On top of a delivery robot a lidar stands on three pillars, and this part joins the two and fixes the lidar's heading. All positions are from the lidar's axis, with 0 degrees straight ahead. The lidar is 103 mm across and weighs 0.83 kg; its base has a central 1/4-20 thread 7.1 mm deep, and two 4 mm dowel holes 5.5 mm deep, 44.45 mm to the left and right. Its lead leaves the base at the back, through a 9 mm gland that stands out 10 mm, with its middle 6.5 mm above the plate. The pillars are 12 mm across with M5 threads, on a radius of 66 mm at 0, 120 and 240 degrees. The lidar must go back after service without losing its heading. A kerb drop loads it with about 80 N. 100 robots a year take one each.

Heading is what matters, so the lidar locates on pins and its screw only clamps. A round dowel presses into a reamed 3.98 mm hole on one side. On the other goes a diamond pin, which turns the lidar true but gives way if the hole distance is a little off. Its shank is 3 mm, in a 2.98 mm hole, so the two pins can't be swapped. On these two pins alone the lidar could still go on back to front, as its two holes are alike and lie evenly about the screw, and it would then see everything half a turn out. So the plate's front lobe has a third reamed 3.98 mm hole, 56 mm straight ahead of the axis, for a 4 x 12 mm dowel that stands 8 mm up. The gland of a reversed lidar lands on it and holds that edge of the base 6 mm up, so the lidar leans 3 degrees and can't sit flat. Its middle is only 3 mm up, where the pins and two turns of the screw can still catch, so a lidar that leans must be turned round, not tightened.

The plate is 4 mm 5052, laser-cut, with only the pin holes drilled and reamed. That thickness suits a 9.5 mm screw: 5.5 mm enters the 7.1 mm thread. Through 2 mm of plate the same screw would bottom.

A disc as wide as the lidar supports its base out to the rim. Three lobes, 24 mm wide, reach out to the pillars, so the M5 heads stand almost 10 mm clear of the lidar and can be reached with it in place. For service only the lidar comes off, by its own screw from below. If the plate is loosened too, its 5.5 mm holes let it turn about 0.2 degrees either way, and the heading must be set again. Between the lobes, three 26 mm windows save about 17 g.

CAD program (OpenSCAD, mm):

```openscad
// Lidar plate.

$fn = 96;

eps = 0.01;

function polar(radius, angle) = [radius * cos(angle), radius * sin(angle)];

CLEAR_5 = 5.5;  // ISO 273 clearance hole
LIDAR_D = 103;
LIDAR_DOWELS = [[0, -44.45], [0, 44.45]];
DOWEL_D = 4;
DOWEL_PRESS = 0.02;
DIAMOND_SHANK_D = 3;
LIDAR_DOWEL_HOLES = [DOWEL_D - DOWEL_PRESS, DIAMOND_SHANK_D - DOWEL_PRESS];
LIDAR_BLOCK = [56, 0];  // a 4 x 12 dowel, on which the gland of a reversed lidar lands
LIDAR_PLATE_WINDOWS = [for (angle = [60, 180, 300]) polar(29, angle)];
LIDAR_PLATE_WINDOW_D = 26;
LIDAR_PLATE_T = 4;
LIDAR_LOBE_W = 24;
PILLARS = [for (angle = [0, 120, 240]) polar(66, angle)];

module hole(d, place = [0, 0]) {
    translate([place.x, place.y, -eps])
        cylinder(d = d, h = LIDAR_PLATE_T + 2 * eps);
}

module outline() {
    circle(d = LIDAR_D, $fn = 240);
    for (place = PILLARS)
        hull() {
            circle(d = LIDAR_LOBE_W);
            translate(place) circle(d = LIDAR_LOBE_W);
        }
}

module plate() {
    difference() {
        linear_extrude(LIDAR_PLATE_T) outline();
        hole(2 * 3.4);
        for (place = PILLARS)
            hole(CLEAR_5, place);
        for (i = [0, 1])
            hole(LIDAR_DOWEL_HOLES[i], LIDAR_DOWELS[i]);
        hole(DOWEL_D - DOWEL_PRESS, LIDAR_BLOCK);
        for (place = LIDAR_PLATE_WINDOWS)
            hole(LIDAR_PLATE_WINDOW_D, place);
    }
}

plate();
```
